Outer body of a window cleaning robot, wet and visible. Origin: robot's centre on the glass, z outward, mm.

- Tray below: 239 square, top z 13.5, lips at ±117.3. Screws 2.9 from below at (±72, ±108.5), (±108.5, -46); seats z 28.
- Handle cover on z 41: screws 2.9 at (±52, ±46.5), seats z 49.5, and (±102, ±70). Grips: screws 2.2 at (±37, ±53).
- Rollers Ø18, z 1 to 13, at (±113.5, ±113.5), moving 2.3 sideways and 1.8 inward along the diagonal. Their arms (end Ø13, top z 15.8) move with them and mustn't tilt; pins and lever tips over the rollers reach z 23.5.
- Three switches a corner, pressed in from above, must stay on their seats: one 20.6 inward of the roller's axis along the diagonal, top z 28.2; two 20.9 inward and 13.7 to either side, tops z 21.8.
- Rope 4 mm round a Ø3 pin at (-114, 0), from z 31; the cover holds its top. 300 N along -x at z 38.7.
- Socket M8, flat 3.6 off axis, at (-75.5, -88).
- Filler grommet Ø11: x 0, z 26, through the +y wall. Its plug, x -17 to 18, lies sunk there, tethered by a stud Ø2.4 at x -15, z 26.
- Spray ducts 10 wide through both x walls, y 0, below z 21.2.
- Fan (Ø37, central; its lead clips y -32 to 30), track motors (x 59 to 94, y 27 to 56, and the same turned by 180°; top z 41.9), plugs (x 23 to 92, y -51 to 12), wires (to the corners at (±88, ±61), to the sprays at (100, -17) and (-100, 17)) and air pass z 41.

30,000 a year.

The body must join many neighbours and still leave a simple tool. I mould it in ABS with 2.5 mm walls and 1° of draft, 240 mm square, open toward the tray. The spray ports start at the lower rim, so they need no slide; only the filler's recess, 2.1 mm deep at its middle, does.

Each corner is cut away to a radius of 12 round the roller's axis up to z 16. The roller runs below the rim; the arm's round end, Ø13, has 5.5 mm beside it for up to 3 mm of movement. A hollow blister stands above. Its lower face lies 0.2 mm over the arm and keeps it from tilting, and its room, up to z 24.1, clears pin and lever.

The rope pocket has its floor at z 36.4, with a boss below that holds 5.4 mm of the pin. Half of 300 N on 3 x 5.4 mm is 9 MPa, which a drop test must confirm. Round its back, 5.2 mm beside the pin lets the rope pass. Hollow posts lift the cover's inner screws to z 49.5, and one large opening in the deck passes the fan, its air, the track motors, the plugs and the wires.

CAD program (CadQuery, mm):

```python
"""Shell."""

import math
import cadquery as cq

DRAFT, RIB_DRAFT, SIDE_DRAFT = 1, 0.6, 5
BOSS_D, PILOT_D, CLEAR_D, HEAD_ROOM = 6.5, 2.3, 3.3, 6.4
SMALL_CLEAR_D = 2.6
LUG_T = 2
SIDE, CORNER_R, WALL = 240, 15, 2.5
FLOOR_Z, DECK_Z = 13.5, 41
UNDER_DECK = DECK_Z - WALL
PORT_W, PORT_R, SPRAY_PORT_Z, ROPE_FLOOR_Z = 10.8, 1, 21.6, 36.4
ROPE_X = -114
ROPE_PIN_Z = 31
PIN_D = 3
ROPE_ROOM_D, ROPE_WALL = 13.4, 1.8  # its round back leads a 4 mm rope round the pin and out again
FILLER_BAY_X, FILLER_BAY_W, FILLER_BAY_Y, FILLER_WALL = (-19, 25), 22, 117.7, 1.9  # the filler's plug lies sunk in the +y wall
SOCKET_AT, VENT_AT, VENT_D = (-75.5, -88), (50, -88), 1
SOCKET_FLAT = 3.6  # from the barrel's axis; it keeps the socket from turning with the plug's collar
BLISTER = [(0, 16), (6, 16), (5.9, 23), (5.1, 24.8), (2.2, 32), (0, 32)]
BLISTER_ROOM = [(0, 15), (5, 15), (4.9, 22.8), (3.8, 24.1), (0, 24.1)]
DECK_OPENING = [(57.8, 40), (57.8, 60), (76, 66.5), (93, 66.5), (103, 56)]  # under the cover
CASE_SCREWS, CASE_TOWER_Z = [(72, 108.5), (-72, 108.5), (72, -108.5), (-72, -108.5), (108.5, -46), (-108.5, -46)], 28
WAIST_SCREW, WAIST_POST_Z, TIP_SCREW = (52, 46.5), 49.5, (102, 70)
LINER_SCREW = (37, 53)
ROLLER_AT = 113.5
CORNER_ROOM_R = 12
ARM_HALF = 6.7
LEVER_AT = (-14, 18.5)
NOSE_RISE = 7
SWITCH_T = 5.3
SWITCH_FREE = 7.2
SWITCH_PX = -2.85
BUMP_X, BUMP_SEAT_Z, BUMP_PRESS, DROP_PRESS = -18, 16.5, 0.25, 1.6  # pressed so far at rest; 1.3 at a bump, and 0.1 past an edge
BUMP_Y, DROP_SWITCH_X = ARM_HALF + SWITCH_FREE - BUMP_PRESS, LEVER_AT[0] - 1 - SWITCH_FREE + DROP_PRESS
TANK_MID_Z = 26
NECK_BORE = 11
TETHER_X = -15
STUD_D = 2.4
DROP_SWITCH = (DROP_SWITCH_X, 0, LEVER_AT[1] + NOSE_RISE)
BUMP_SWITCHES = [(BUMP_X + SWITCH_PX, side * BUMP_Y, BUMP_SEAT_Z + SWITCH_T / 2) for side in (1, -1)]


def four(x, y):
    return [(x, y), (-x, y), (-x, -y), (x, -y)]


def within(limits, by):
    return limits[0] + by, limits[1] - by


def copies(shape, places):
    return cq.Workplane("XY").pushPoints(places).eachpoint(lambda loc: shape.moved(loc))


def pegs(places, d, z0, z1, draft=DRAFT):
    """Round features that are d across at z0 and narrow toward z1."""
    r, h = d / 2, abs(z1 - z0)
    base, direction = cq.Vector(0, 0, z0), cq.Vector(0, 0, z1 - z0)
    if draft:
        peg = cq.Solid.makeCone(r, r - h * math.tan(math.radians(draft)), h, base, direction)
    else:
        peg = cq.Solid.makeCylinder(r, h, base, direction)
    return copies(peg, places)


def holes(places, d, z0, z1):
    return pegs(places, d, z0, z1, draft=0)


def pilots(places, d, mouth, floor):
    """Cored holes for thread-forming screws; they are d across at half the screw's grip."""
    return pegs(places, d + 0.08, mouth, floor, RIB_DRAFT)


def slab(xs, ys, z0, z1, draft=DRAFT, r=0):
    """A rectangular feature that has these limits at z0 and narrows toward z1."""
    outline = cq.Sketch().rect(abs(xs[1] - xs[0]), abs(ys[1] - ys[0]))
    if r:
        outline = outline.vertices().fillet(r).reset()
    plane = cq.Plane((sum(xs) / 2, sum(ys) / 2, z0), (1, 0, 0), (0, 0, z1 - z0))
    return cq.Workplane(plane).placeSketch(outline).extrude(abs(z1 - z0), taper=draft)


def square(side, r, z0, z1):
    return slab((-side / 2, side / 2), (-side / 2, side / 2), z0, z1, r=r)


def turned(profile):
    """A solid of revolution about z, from its (radius, z) corners."""
    return cq.Workplane("XZ").polyline(profile).close().revolve(360, (0, 0, 0), (0, 1, 0)).val()


def filler_bay():
    """The recess for the tank's plug, with the holes for its collar and for its tether's stud."""
    outline = cq.Sketch().rect(FILLER_BAY_X[1] - FILLER_BAY_X[0], FILLER_BAY_W).vertices().fillet(2).reset()
    bay = (
        cq.Workplane("XZ", origin=(sum(FILLER_BAY_X) / 2, SIDE / 2, TANK_MID_Z))
        .placeSketch(outline)
        .extrude(SIDE / 2 - FILLER_BAY_Y, taper=SIDE_DRAFT)
    )
    for x, d in ((0, NECK_BORE), (TETHER_X, STUD_D)):
        bay = bay.union(cq.Workplane("XZ", origin=(x, FILLER_BAY_Y, TANK_MID_Z)).circle(d / 2).extrude(FILLER_WALL + 0.3))
    return bay


def switch_keepers():
    """Ribs under the deck that keep a corner's three switches on their seats."""
    keepers = cq.Workplane("XY")
    for (x, y, z), gap in ((DROP_SWITCH, 0.5), *((s, 0.3) for s in BUMP_SWITCHES)):
        rib = slab((x - 2, x + 3), (y - 0.75, y + 0.75), UNDER_DECK, z + SWITCH_T / 2 + gap, draft=RIB_DRAFT)
        keepers = keepers.add(rib)
    return keepers


rollers = four(ROLLER_AT, ROLLER_AT)
shell = (
    square(SIDE, CORNER_R, FLOOR_Z, DECK_Z)
    .faces(">Z").edges().fillet(0.6)
    .cut(holes(rollers, 2 * CORNER_ROOM_R, FLOOR_Z, BLISTER[0][1]))
    .union(copies(turned(BLISTER), rollers))
    .cut(square(SIDE - 2 * WALL, CORNER_R - WALL, FLOOR_Z, UNDER_DECK))
    .cut(copies(turned(BLISTER_ROOM), rollers))
)

spray_port = (
    slab((SIDE / 2 - WALL - 2, SIDE / 2 + 2), (-PORT_W / 2 - 0.2, PORT_W / 2 + 0.2), FLOOR_Z, SPRAY_PORT_Z, draft=3)
    .faces(">Z").edges("|X").fillet(PORT_R)
)
shell = shell.cut(spray_port).cut(spray_port.mirror("YZ"))

right = [(x, -y) for x, y in DECK_OPENING] + DECK_OPENING[::-1]
opening = (
    cq.Workplane("XY", origin=(0, 0, UNDER_DECK))
    .polyline(right + [(-x, -y) for x, y in right]).close()
    .extrude(WALL)
    .edges("|Z").fillet(2)
)
shell = shell.cut(opening)

# Rope anchor: a pocket in the top edge with a steel pin across it
reach = ROPE_ROOM_D / 2 + ROPE_WALL
rope_pocket = (
    slab((-SIDE / 2 - 2, ROPE_X), (-PORT_W / 2, PORT_W / 2), DECK_Z, ROPE_FLOOR_Z)
    .faces("<Z").edges("|X").fillet(PORT_R)
    .union(pegs([(ROPE_X, 0)], ROPE_ROOM_D + 0.15, DECK_Z, ROPE_FLOOR_Z))
)
shell = (
    shell
    .union(slab((-SIDE / 2 + WALL - 1, ROPE_X + reach), (-reach, reach), UNDER_DECK, ROPE_FLOOR_Z - ROPE_WALL, r=1))
    .union(pegs([(ROPE_X, 0)], BOSS_D + 0.5, ROPE_FLOOR_Z - ROPE_WALL, ROPE_PIN_Z - 1.5))
    .cut(rope_pocket)
    .cut(holes([(ROPE_X, 0)], PIN_D + 0.05, ROPE_PIN_Z, DECK_Z))
)

keepers = switch_keepers().translate((ROLLER_AT * math.sqrt(2), 0, 0))
for a in (45, 135, 225, 315):
    shell = shell.union(keepers.rotate((0, 0, 0), (0, 0, 1), a))

# Bosses and screw holes
shell = (
    shell
    .union(pegs(CASE_SCREWS, BOSS_D + 0.4, UNDER_DECK, CASE_TOWER_Z))
    .cut(pilots(CASE_SCREWS, PILOT_D, CASE_TOWER_Z, UNDER_DECK + 0.5))
    .union(pegs(four(*WAIST_SCREW), HEAD_ROOM + 3.6, DECK_Z, WAIST_POST_Z))
    .cut(pegs(four(*WAIST_SCREW), HEAD_ROOM, UNDER_DECK, WAIST_POST_Z - LUG_T))
    .cut(holes(four(*WAIST_SCREW) + four(*TIP_SCREW), CLEAR_D, UNDER_DECK, WAIST_POST_Z))
    .cut(holes(four(*LINER_SCREW), SMALL_CLEAR_D, UNDER_DECK, DECK_Z))
)

# M8 barrel of the DC socket
socket = cq.Sketch().circle(4.1).push([(0, -SOCKET_FLAT - 0.1 - 5)]).rect(10, 10, mode="s").reset()
shell = (
    shell
    .cut(cq.Workplane("XY", origin=(*SOCKET_AT, UNDER_DECK)).placeSketch(socket).extrude(WALL))
    .cut(holes([VENT_AT], VENT_D, UNDER_DECK, DECK_Z))
    # the wall behind the filler's recess
    .union(slab(within(FILLER_BAY_X, -1.6), (FILLER_BAY_Y - FILLER_WALL - 0.2, SIDE / 2 - 1.2), UNDER_DECK, FLOOR_Z))
    .cut(filler_bay())
)

result = shell
```
